This cover closes the sealed motor housing of a pool robot, 3 m under water (30 kPa). In mm: x from the wheel axis, y from the middle, z from the floor.
- Housing: opening x 161 to 296, y ±70, rim at z 99 with a 3 mm O-ring and fourteen screw ears.
- Pump motor on a round flange at x 272, y 0: spigot 42.8, seat at z 103, four 2.9 screws on radius 28.5, O-ring 46 × 2.
- Pump duct: four screws on radius 39.5, z 117.5.
- Three cable glands and a water probe, M12 × 1.5: x/y 256/±61 and 277/±50, seats at z 108.
- Circuit board 60 × 126, hung at x 169.5 and 219.5, y ±58, z 119, parts facing down.
- Tail cover: screws at x/y 180/±60 and 216/±55, z 143.
- The closed housing must be leak-tested. 20,000 a year.

The board hangs 20 mm above the rim while the pump needs a low seat, so the cover has two levels: a flat deck 4 mm thick, and a hood to z 131 over the board. PC-ABS is stiff and tough, and one moulding carries every boss in its right place.

Water presses the hood's roof across a clear width of 63 mm. With 3.5 mm of wall the stress at its edge is 0.03 × 63² / (2 × 3.5²) = 5 MPa, well within the material. A lip inside the rim centres the cover before the screws go in.

The groove under the pump flange is 1.5 mm deep and squeezes the 2 mm ring by a quarter. The gland and probe bosses are moulded with plain holes and tapped afterwards, which is simpler than unscrewing cores. A small M3 hole in the hood serves the leak test and is then plugged.

The part in FreeCAD (millimetres):

```python
"""Box cover."""

import math
import FreeCAD as App
import Part
from FreeCAD import Vector

DRAFT, FIT_DRAFT = 0.7, 0.6  # on walls; on journals and their seats
BOX_X = (157, 300)
BOX_HALF = 74
BOX_R = (8, 45)
BOX_RIM = 99
BOX_WALL = 4
BOX_EARS, EAR_R = [(148.5, 26), (153, 78), (218, 82.5), (252, 82.5), (282, 75), (304.5, 49), (308.5, 16)], 4.2
EAR_WEBS = (0, -63, -90, -90, -120, -158, 180)  # the way from each ear to the wall
HOOD_END, HOOD_TOP, HOOD_WALL, DECK_TOP = 230, 131, 3.5, BOX_RIM + BOX_WALL
PORT_D = 46
PUMP_X = 272
PLATE_SPIGOT_D = 42.8
PLATE_SCREW_R = 28.5
DUCT_Z = 117.5
DUCT_SCREW_R = 39.5
DUCT_ANGLES = (60, 120, 240, 300)
GLANDS, PROBE, GLAND_Z = [(256, 61), (256, -61), (277, -50)], (277, 50), 108
TEST_PORT = (222, -14, HOOD_TOP + 2.5)
BOARD_AT = (194.5, 0, 119)
BOARD_HOLES = (25, 58)
TAIL_POSTS = [(180, 60), (216, 55)]
TAIL_SEAT = 143
PILOT, CLEAR, BOSS = 2.8, 3.9, 7.4
SMALL_PILOT = 2.3
SMALL_BOSS = 6.2
Z = Vector(0, 0, 1)
DOWN = Vector(0, 0, -1)
SIDES = (-1, 1)


def polar(r, angle):
    return r * math.cos(math.radians(angle)), r * math.sin(math.radians(angle))


def slope(angle):
    return math.tan(math.radians(angle))


def outline(points):
    """A face through plane points (u, v, r), each a rounded corner."""
    arcs = []
    for before, p, after in zip(points[-1:] + points[:-1], points, points[1:] + points[:1]):
        corner = Vector(p[0], p[1], 0)
        a = (Vector(before[0], before[1], 0) - corner).normalize()
        b = (Vector(after[0], after[1], 0) - corner).normalize()
        half = a.getAngle(b) / 2
        start, end = [corner + way * (p[2] / math.tan(half)) for way in (a, b)]
        middle = corner + (a + b).normalize() * (p[2] / math.sin(half) - p[2])
        arcs.append((start, middle, end))
    edges = []
    for arc, following in zip(arcs, arcs[1:] + arcs[:1]):
        edges += [Part.Arc(*arc).toShape(), Part.makeLine(arc[2], following[0])]
    return Part.Face(Part.Wire(edges))


def rect(u0, u1, v0, v1, r):
    return outline([(u0, v0, r), (u1, v0, r), (u1, v1, r), (u0, v1, r)])


def tapered(face, z0, z1, angle=DRAFT):
    """The face drawn from z0 to z1, narrowing by the draft angle."""
    base = face.translated(Vector(0, 0, z0))
    rise, inset = Vector(0, 0, z1 - z0), abs(z1 - z0) * slope(angle)
    sides, rim, ends = [], [], []
    for edge in base.OuterWire.Edges:
        first, last = edge.FirstParameter, edge.LastParameter
        start, end = edge.firstVertex().Point, edge.lastVertex().Point
        middle = edge.valueAt((first + last) / 2)
        if isinstance(edge.Curve, Part.Circle):
            center = edge.Curve.Center
            tops = [p + (center - p).normalize() * inset + rise for p in (start, middle, end)]
            sides.append(Part.makeLine(start, tops[0]).revolve(center, edge.Curve.Axis, math.degrees(last - first)))
            rim.append(Part.Arc(*tops).toShape())
        else:
            way = Z.cross(end - start).normalize()
            if base.distToShape(Part.Vertex(middle + way * 0.01))[0] > 1e-4:
                way = way * -1
            tops = [p + way * inset + rise for p in (start, middle, end)]
            sides.append(Part.makeLine(start, tops[0]).extrude(end - start))
            rim.append(Part.makeLine(tops[0], tops[2]))
        ends += [(start, tops[0]), (end, tops[2])]
    # inner corners open into small cones
    for i, (foot, a) in enumerate(ends):
        for other, b in ends[:i]:
            if (foot - other).Length < 1e-4 and (a - b).Length > 1e-4:
                u, v = a - foot - rise, b - foot - rise
                axis = u.cross(v).normalize()
                sides.append(Part.makeLine(foot, a).revolve(foot, axis, math.degrees(u.getAngle(v))))
                rim.append(Part.Arc(a, foot + rise + (u + v).normalize() * inset, b).toShape())
    top = Part.Face(Part.Wire(Part.sortEdges(rim)[0]))
    skin = Part.makeCompound([base, top] + sides)
    skin.sewShape()
    return Part.Solid(skin.Shells[0])


def cone(at, way, d, length, angle=DRAFT):
    """A boss or core of diameter d at its start, narrowing by the draft angle."""
    return Part.makeCone(d / 2, d / 2 - length * slope(angle), length, Vector(*at), way)


def rod(at, way, d, length):
    return Part.makeCylinder(d / 2, length, Vector(*at), way)


def journal(at, way, d, length):
    """A journal or its seat, with the least draft."""
    return cone(at, way, d, length, FIT_DRAFT)


def pairs(*solids):
    """Each solid and its mirror image on the other side."""
    return [s for solid in solids for s in (solid, solid.mirror(Vector(0, 0, 0), Vector(0, 1, 0)))]


def box_plan(grow=0.0):
    (front, rear), half = BOX_X, BOX_HALF + grow
    front, rear = (front - grow, BOX_R[0] + grow), (rear + grow, BOX_R[1] + grow)
    return outline([(front[0], half, front[1]), (rear[0], half, rear[1]),
                    (rear[0], -half, rear[1]), (front[0], -half, front[1])])


def box_flange(z0, z1):
    r = EAR_R
    slot = Part.Face(Part.Wire([
        Part.Arc(Vector(0, r, 0), Vector(-r, 0, 0), Vector(0, -r, 0)).toShape(),
        Part.makeLine(Vector(0, -r, 0), Vector(r, -r, 0)),
        Part.Arc(Vector(r, -r, 0), Vector(2 * r, 0, 0), Vector(r, r, 0)).toShape(),
        Part.makeLine(Vector(r, r, 0), Vector(0, r, 0))]))
    ears = []
    for (x, y), way in zip(BOX_EARS, EAR_WEBS):
        for s in SIDES:
            place = App.Placement(Vector(x, s * y, 0), App.Rotation(Z, s * way))
            ears.append(slot.transformed(place.toMatrix()).extrude(Z))
    plate = box_plan(6).extrude(Z).multiFuse(ears).removeSplitter()
    plan = [f for f in plate.Faces if f.CenterOfMass.z < 0.1][0]
    return tapered(plan, z0, z1, 0.5)


def hood(depth=0.0):
    inset = BOX_WALL - HOOD_WALL + 2.6 + depth
    return tapered(rect(BOX_X[0] + inset, HOOD_END - depth, inset - BOX_HALF, BOX_HALF - inset, 10.5 - inset),
                   BOX_RIM + (-3 if depth else 1), HOOD_TOP - depth)


def round_pump(r):
    return [(PUMP_X + x, y) for x, y in (polar(r, a) for a in DUCT_ANGLES)]


def flange_pilots():
    return [journal((*p, DECK_TOP), DOWN, SMALL_PILOT + 0.05, 8) for p in round_pump(PLATE_SCREW_R)]


legs, ports = round_pump(DUCT_SCREW_R), [*GLANDS, PROBE]
board = [(BOARD_AT[0] + s * BOARD_HOLES[0], BOARD_HOLES[1], BOARD_AT[2]) for s in SIDES]

lip = tapered(box_plan(-BOX_WALL - 0.25), BOX_RIM, BOX_RIM - 2.5, 5).cut(
    tapered(box_plan(-BOX_WALL - 2.4), BOX_RIM + 1, BOX_RIM - 4, 0.5))
cover = box_flange(BOX_RIM, DECK_TOP).multiFuse([hood(), lip]).removeSplitter()
cover = cover.cut(hood(HOOD_WALL))
cover = cover.multiFuse([
    *[cone((*p, DUCT_Z), DOWN, SMALL_BOSS, DUCT_Z - DECK_TOP + 2, -DRAFT) for p in legs],
    *[cone((*p, GLAND_Z), DOWN, 17, 7, -DRAFT) for p in ports],
    *[cone((*p, BOX_RIM), DOWN, SMALL_BOSS, 6) for p in round_pump(PLATE_SCREW_R)],
    cone(TEST_PORT, DOWN, 7.5, 3, -DRAFT),
    *pairs(*[cone((*p, TAIL_SEAT), DOWN, BOSS, 13, -DRAFT) for p in TAIL_POSTS],
           *[cone(p, Z, SMALL_BOSS, 10, -DRAFT) for p in board])]).removeSplitter()

# O-ring groove under the pump flange
groove = rod((PUMP_X, 0, DECK_TOP), DOWN, PORT_D + 5, 1.5).cut(
    rod((PUMP_X, 0, DECK_TOP), DOWN, PORT_D - 0.2, 1.5))
cover = cover.cut(groove)
cover = cover.cut([
    journal((PUMP_X, 0, DECK_TOP), DOWN, PLATE_SPIGOT_D + 0.25, BOX_WALL), *flange_pilots(),
    *[journal((*p, DUCT_Z), DOWN, SMALL_PILOT, 14) for p in legs],
    *[rod((*p, GLAND_Z), DOWN, 12, GLAND_Z - BOX_RIM) for p in ports],  # M12 x 1.5, for the glands and the water probe
    rod(TEST_PORT, DOWN, 3, 7),  # M3: the shut box is tested for leaks here, then a sealing screw plugs it
    *pairs(*[journal((*p, TAIL_SEAT), DOWN, PILOT, 12) for p in TAIL_POSTS],
           *[journal(p, Z, SMALL_PILOT, 9) for p in board],
           *[journal((*p, DECK_TOP), DOWN, CLEAR + 0.1, BOX_WALL) for p in BOX_EARS])])

result = cover.removeSplitter()
Part.show(result)
```
